- Hangs a filter wheel's motor under the deck of a bench photometer, and holds the fibre bundle's inlet behind the filters.
- Datums: the horizontal shaft axis and the motor's front face.
- Motor: 28 mm square; pilot 22 mm across, 2 mm high; four M2.5 threads, 2.5 mm deep, on a 23 mm square.
- Deck: 2 mm thick, underside 26.5 mm above the axis. Two 3.4 mm holes lie 11.5 mm either side of the axis, 4 mm ahead of the face.
- Fibre ferrule: 5.96 mm across, 18 mm below the axis, its 7.5 mm head on the motor's side. It is fitted after the motor.
- Wheel hub: starts 9 mm ahead of the face. Base floor: 26.5 mm below the axis.
- Filter changes pull the wheel down with an estimated 5 N, 22 mm ahead of the face.
- Dry, 15 to 35 °C; stray reflections spoil readings. No hand alignment.
- 1,500 a year.

The fibres must sit 18 mm from the shaft without hand alignment, so one plate locates both. It is milled from 6061 flat bar, with the 22.1 mm pilot bore and 6 mm ferrule bore cut in one set-up. Radial play is 0.05 and 0.02 mm. M3 screws have 0.2 mm of play in the deck's holes, but that moves motor and fibres together.

The plate is 52 x 32 x 8 mm and ends 1 mm above the floor. Its thickness leaves 1 mm to the hub, and 2.5 mm of metal each side of the M3 threads in the top edge. Screws of M2.5 x 10 reach 2 mm into the motor.

The 5 N pull acts 22 mm ahead of the plate's rear edge, and the hanging screws sit 4 mm ahead of it: 5 x 22 / 4 = 28 N, or 14 N each, which is little for M3.

A set screw from the lower edge clamps the ferrule, so the motor can stay on. Black anodising cuts reflections.

CAD program (build123d, mm):

```python
"""Motor plate. Carries the wheel's motor and the inlet of the fibres."""

import math
from build123d import *

DECK_Z = 64
DECK_T = 2
UNDER_Z = DECK_Z - DECK_T
MOTOR_P = 23
MOTOR_PILOT = 22
MOTOR_HOLES = [(x * MOTOR_P / 2, y * MOTOR_P / 2) for x in (-1, 1) for y in (-1, 1)]
WHEEL_Z = 35.5
SOURCE_W = 32
SOURCE_LOW = 25.5
SOURCE_TOP, SOURCE_HOLES, SOURCE_THREAD = WHEEL_Z - UNDER_Z, (-11.5, 11.5), 7.5
MOTOR_PLATE_T = 8
FILTER_R = 18
PLACES = 8
FILTERS = [(FILTER_R * math.cos(a), FILTER_R * math.sin(a)) for a in (2 * math.pi * k / PLACES for k in range(PLACES))]
FERRULE_D = 6
CUT = Mode.SUBTRACT
UP = (Align.CENTER, Align.CENTER, Align.MIN)
CORE = {2: 1.6, 2.5: 2.05, 3: 2.5}  # tap drills


def area(x0, x1, y0, y1, radius=0, mode=Mode.ADD):
    with Locations(((x0 + x1) / 2, (y0 + y1) / 2)):
        RectangleRounded(x1 - x0, y1 - y0, radius, mode=mode) if radius else Rectangle(x1 - x0, y1 - y0, mode=mode)


def slab(bounds, z0, z1, radius=0, taper=0, mode=Mode.ADD):
    """A rectangle extruded from z0 to z1."""
    with BuildSketch(Plane.XY.offset(z0), mode=Mode.PRIVATE) as outline:
        area(*bounds, radius)
    extrude(outline.sketch, amount=z1 - z0, taper=taper, mode=mode)


def rounds(d, z0, z1, at=((0, 0),), mode=Mode.ADD):
    with Locations(*[(x, y, z0) for x, y in at]):
        Cylinder(d / 2, z1 - z0, align=UP, mode=mode)


def holes(d, z0, z1, at=((0, 0),)):
    rounds(d, z0, z1, at, CUT)


def tapped(d, depth, at, into):
    """Blind threads from the points at, along into; the tap drill goes 1 deeper."""
    with Locations(*[Plane(p, z_dir=into).location for p in at]):
        holes(d, 0, depth)
        holes(CORE[d], 0, depth + 1)


def source_blank(thick):
    """A block about the filter wheel's axis; -x points up to the deck, from which it hangs."""
    slab((SOURCE_TOP, SOURCE_LOW, -SOURCE_W / 2, SOURCE_W / 2), 0, thick)
    tapped(3, SOURCE_THREAD, [(SOURCE_TOP, y, thick / 2) for y in SOURCE_HOLES], (1, 0, 0))


with BuildPart() as plate:
    source_blank(MOTOR_PLATE_T)
    holes(MOTOR_PILOT + 0.1, 0, MOTOR_PLATE_T)
    holes(2.7, 0, MOTOR_PLATE_T, MOTOR_HOLES)
    holes(FERRULE_D, 0, MOTOR_PLATE_T, FILTERS[:1])
    with Locations(Plane.YZ.location):
        holes(3, FILTER_R, SOURCE_LOW, [(0, MOTOR_PLATE_T / 2)])

result = plate.part
```
